The front half of a robot hand's palm housing takes up to 40 N when four fingers press an object against it, and carries a bonded rubber pad. Measure z from the wrist's mounting face, x from the centre line toward the little finger, and y from the wrist axis out of the palm. It meets a back cover at y 3.5 and a wrist shell at z 49.6. A metal frame offers pads at y 3.5, at (x, z) (-34.6, 110), (-34.6, 97), (33.6, 112.4) and (33.6, 87); the first and last have a rim round them, 4.5 mm inside and 0.5 mm high. A 2.2 mm tapping screw comes through each pad from behind and reaches 4.2 mm past it. The back cover's 1.4 mm thread-forming screws arrive at (±38.2, 117), (-36, 71.5) and (36, 76.3), and reach 2.8 mm past the seam. An actuator inside reaches y 18 between z 53 and 76. Fingers, 8.3 mm deep in front of hinges at z 136 to 137, fold forward at 19.3 mm pitch. The thumb's root passes through x -29 to -11, z 48 to 75. Limits are 90 mm wide and y 25; 1,000 a year, indoors.

A thousand curved shells a year justify an injection mould, and PC-ABS is tough enough for knocks. The seam at y 3.5 lies close to the palm's widest line, so with about 1° of draft the shell leaves an open-and-shut mould without slides.

The wall is 1.6 mm. Four bosses stand down to the frame's pads, so a press on the palm goes into the frame and not into the seam. They are about 4.2 mm across at the tip, and two of them drop into the recesses and locate the shell. The frame's screws cut their threads in the 1.8 mm cores of these four and hold the shell down. Four more bosses take the back cover's screws. The tall ones are cored deep to keep the plastic from sinking.

The top edge stops at z 127.4, which is 8.6 mm below the lowest hinge and clears the folding fingers. Thin fins rise between the fingers to z 132. On the index side the skin is scooped out and opened for the thumb.

The model, in CadQuery:

```python
"""Palm shell."""

import math
import cadquery as cq

FINGER_PITCH = 19.3
FINGERS = {"index": (-1.5, 136, -3, "medium"), "middle": (-0.5, 137, -1, "long"),
           "ring": (0.5, 137, 2, "medium"), "little": (1.5, 136, 5, "short")}  # place, knuckle height, fan, length
PALM_ROWS = [(5, 26.2, -26.2, 26.2, 2, 2, 0, 0), (11, 27, -26.7, 26.9, 2, 2, 0, 0), (19, 27.1, -25.4, 26.6, 2, 2, 0.2, 0),
             (27, 26.6, -22.4, 23.6, 2.1, 2, 0.8, 0), (34, 25.8, -19, 19.8, 2.3, 2, 1.6, 0),
             (40, 26.3, -16.6, 18.8, 2.7, 2.1, 2.6, 0), (44, 29.2, -15.8, 19.4, 3.2, 2.5, 3.4, 0),
             (48, 32.7, -15.7, 20.2, 3.7, 3, 3.8, 0), (54, 36.4, -15.7, 20.6, 4.2, 3.6, 3.8, 0),
             (63, 38.2, -15.7, 20.6, 4.5, 3.8, 3.8, 0), (76, 39.2, -15.7, 19.6, 4.6, 4, 3.8, 0),
             (94, 40, -15.6, 12.4, 4.7, 4.8, 3.8, 0), (110, 40.6, -15.3, 11.2, 4.6, 5.4, 3.8, 0),
             (122, 40.7, -14.9, 11, 4.6, 5.4, 3.8, 0.7), (129, 40.2, -14.4, 11, 5, 5.4, 3.8, 1.6), (135, 39, -13.4, 11, 5.6, 5.4, 3.8, 2.2)]
SHELL_WALL = 1.6
SEAM_Y = 3.5
SEAM_GAP = 0.1
LEDGE_Z = 127.4
LEDGE_Y = 6
LEDGE_NOTCH = 9.1
FIN_TOP = 132
SEAM_Z = 49.6
PALM_DRAFT = 0.02
NECK_Z = 40
COVER_SCREWS = [(-38.2, 117), (38.2, 117), (-36, 71.5), (36, 76.3)]
BOSS_D = 4.6
COVER_CORED, SHELL_CORED = (3.4, 3.4, 3.4, 8.5), (5.1, 5.1, 5.1, 8)  # the tall bosses are cored down to the wall
SHELL_SCREWS = [(-34.6, 110), (-34.6, 97), (33.6, 112.4), (33.6, 87)]
SCOOP = [(7.6, -15, 42.4, 85, 8), (25, -11, 41.2, 104, 17)]  # y, inner edge, bottom, top, corner radius
THUMB_OPENING = (-29.5, -10.4, 47.8, 75.4)
FRAME_Y = (1.3, 3.3)


def outline(workplane, corners):
    """A polygon (u, v, r) with each corner rounded to its r."""
    rounds = []
    for before, (u, v, r), after in zip(corners[-1:] + corners[:-1], corners, corners[1:] + corners[:1]):
        corner = cq.Vector(u, v)
        a = (corner - cq.Vector(before[0], before[1])).normalized()
        b = (cq.Vector(after[0], after[1]) - corner).normalized()
        back = r * math.tan(a.getAngle(b) / 2)
        start, end = corner - a * back, corner + b * back
        rounds.append(((start.x, start.y), (end.x, end.y), r))
    sketch = workplane.moveTo(*rounds[0][1])
    for start, end, r in rounds[1:] + rounds[:1]:
        sketch = sketch.lineTo(*start)
        if r:
            sketch = sketch.tangentArcPoint(end, relative=False)
    return sketch.close()


def box(u0, u1, v0, v1, r=0):
    """The corners of a rectangle."""
    return [(u0, v0, r), (u1, v0, r), (u1, v1, r), (u0, v1, r)]


def taper(*sections):
    """A ruled solid through (y, corners) pairs."""
    wires = [outline(cq.Workplane("XZ", origin=(0, y, 0)), corners).val() for y, corners in sections]
    return cq.Workplane(obj=cq.Solid.makeLoft(wires, True))


def cones(sizes):
    """Cones along Y, each from its (x, z), start, end and two diameters."""
    return cq.Compound.makeCompound([
        cq.Solid.makeCone(d0 / 2, d1 / 2, end - start, cq.Vector(x, start, z), cq.Vector(0, 1, 0))
        for (x, z), start, end, d0, d1 in sizes])


def section(row, count):
    """A smooth closed outline across Z."""
    z, half, back, front, n_back, n_front, mid, valley = row
    fine = []
    for k in range(721):
        c, s = math.cos(math.radians(k / 2 - 55)), math.sin(math.radians(k / 2 - 55))
        deep, n = (front - mid, n_front) if s > 0 else (mid - back, n_back)
        reach = (abs(c) ** n + abs(s) ** n) ** (-1 / n)
        x, y = half * reach * c, mid + deep * reach * s
        x -= x / half * PALM_DRAFT * min(abs(y - mid), 7)  # draft to both sides of the parting line
        if s < 0 and abs(x) < 1.5 * FINGER_PITCH:
            y += valley * math.cos(math.pi * x / FINGER_PITCH) ** 4
        fine.append((x, y))
    run = [0]
    for a, b in zip(fine, fine[1:]):
        run.append(run[-1] + math.dist(a, b))
    points, i = [], 0
    for k in range(count):
        while run[i + 1] <= run[-1] * k / count:
            i += 1
        t = (run[-1] * k / count - run[i]) / (run[i + 1] - run[i])
        points.append(cq.Vector(*(a + (b - a) * t for a, b in zip(fine[i], fine[i + 1])), z))
    return cq.Wire.assembleEdges([cq.Edge.makeSpline(points, periodic=True, parameters=list(range(count + 1)))])


def even(rows, count):
    """Rows at even steps, on curves that pass through the given ones without overshoot."""
    steps = [math.hypot(b[0] - a[0], max(abs(v - u) for u, v in zip(a[1:4], b[1:4]))) for a, b in zip(rows, rows[1:])]
    rates = [[(v - u) / h for u, v in zip(a, b)] for a, b, h in zip(rows, rows[1:], steps)]
    slopes = [rates[0], *([2 * p * q / (p + q) if p * q > 0 else 0 for p, q in zip(a, b)] for a, b in zip(rates, rates[1:])), rates[-1]]
    out = []
    for i in range(count):
        s, k = i * sum(steps) / (count - 1), 0
        while k < len(steps) - 1 and s > steps[k]:
            s, k = s - steps[k], k + 1
        t, h = s / steps[k], steps[k]
        out.append([(1 + 2 * t) * (1 - t) ** 2 * a + t * (1 - t) ** 2 * h * p + t * t * (3 - 2 * t) * b + t * t * (t - 1) * h * q
                    for a, b, p, q in zip(rows[k], rows[k + 1], slopes[k], slopes[k + 1])])
    return out


def grown(rows, by):
    """The rows of the surface that lies `by` outside the given one."""
    out = []
    for a, row, b in zip(rows[:1] + rows[:-1], rows, rows[1:] + rows[-1:]):
        more = [by * math.hypot(1, (b[i] - a[i]) / (b[0] - a[0])) for i in (1, 2, 3)]
        out.append((row[0], row[1] + more[0], row[2] - more[1], row[3] + more[2], *row[4:]))
    return out


def skin(rows, sections, points):
    return cq.Workplane(obj=cq.Solid.makeLoft([section(row, points) for row in even(rows, sections)]))


def palm_skin():
    """The palm's outer body."""
    return skin(PALM_ROWS, 34, 64)


def palm_room():
    """The room inside the shells, from the neck upward."""
    rows = [(z, half, max(back, -13.85 - 0.02 * (z - NECK_Z)), *rest) for z, half, back, *rest in grown(PALM_ROWS, -SHELL_WALL) if z >= NECK_Z]
    return skin(rows[:-1] + [(rows[-1][0] + 0.5, *rows[-1][1:])], 26, 64)


def scoop(by=0.0):
    """The hollow in which the thumb swings."""
    return taper(*[(y - by, [(-60, low - by, 1), (x + by, low - by, 2 + by), (x + by, high + by, r + by), (-60, high + by, 1)])
                   for y, x, low, high, r in SCOOP])


def above_wrist(by=0.0):
    """All that lies above the wrist's seam, in front of the upright one."""
    y, z = SEAM_Y + 30, SEAM_Z + by
    return (cq.Workplane("YZ")
            .polyline([(y, z + 30 * PALM_DRAFT), (SEAM_Y, z), (SEAM_Y, 150), (y, 150)]).close()
            .extrude(60, both=True))


def shell_sky():
    """What lies above the palm shell's ledge and its fins between the fingers."""
    fins = [p for k in (1, 0, -1) for p in ((k * FINGER_PITCH + 1.6, LEDGE_Z, 0), (k * FINGER_PITCH + 0.8, FIN_TOP, 0.6),
                                            (k * FINGER_PITCH - 0.8, FIN_TOP, 0.6), (k * FINGER_PITCH - 1.6, LEDGE_Z, 0))]
    sky = outline(cq.Workplane("XZ"), [(50, 150, 0), (50, FIN_TOP - 2, 0), (38.6, FIN_TOP - 1, 0.6), (37.4, LEDGE_Z, 0), *fins,
                                       (-37.4, LEDGE_Z, 0), (-38.6, FIN_TOP - 1, 0.6), (-50, FIN_TOP - 2, 0), (-50, 150, 0)])
    return cq.Workplane(obj=cq.Solid.extrudeLinear(sky.val(), [], cq.Vector(0, 16, -0.5)))


def ledge(thickness=1.3):
    """The ledge in front of the knuckles and all above it, notched for each finger."""
    body = (cq.Workplane("YZ")
            .polyline([(LEDGE_Y, LEDGE_Z - thickness), (20, LEDGE_Z - thickness - 0.4), (20, 140), (LEDGE_Y, 140)]).close()
            .extrude(50, both=True))
    for k, _, fan, _ in FINGERS.values():
        x = k * FINGER_PITCH - 9 * math.sin(math.radians(fan))
        notch = box(max(x - 6.8, -32), min(x + 6.8, 32), 0, LEDGE_NOTCH, 1)
        body = body.cut(outline(cq.Workplane("XY", origin=(0, 0, 120)), notch).extrude(30))
    return body


def thumb_opening():
    x0, x1, z0, z1 = THUMB_OPENING
    return taper((4, box(x0, x1, z0, z1, 1.5)), (24, box(x0 - 0.4, x1 + 0.4, z0 - 0.4, z1 + 0.4, 1.9)))


room = (
    palm_room()
    .cut(scoop(SHELL_WALL))
    .cut(ledge())
    .cut(cones([(at, SEAM_Y - 1, 22, BOSS_D - 0.4, BOSS_D + 0.3) for at in COVER_SCREWS]))
    .cut(cones([(at, FRAME_Y[1], 22, BOSS_D - 0.4, BOSS_D + 0.3) for at in SHELL_SCREWS]))
)
result = (
    palm_skin()
    .intersect(above_wrist(SEAM_GAP))
    .cut(scoop())
    .cut(room)
    .cut(shell_sky())
    .cut(thumb_opening())
    .cut(cones([(at, SEAM_Y, SEAM_Y + deep, 1.15, 1.15 - 0.03 * deep) for at, deep in zip(COVER_SCREWS, COVER_CORED)]))
    .cut(cones([(at, FRAME_Y[1], FRAME_Y[1] + deep, 1.8, 1.8 - 0.024 * deep) for at, deep in zip(SHELL_SCREWS, SHELL_CORED)]))
)
```
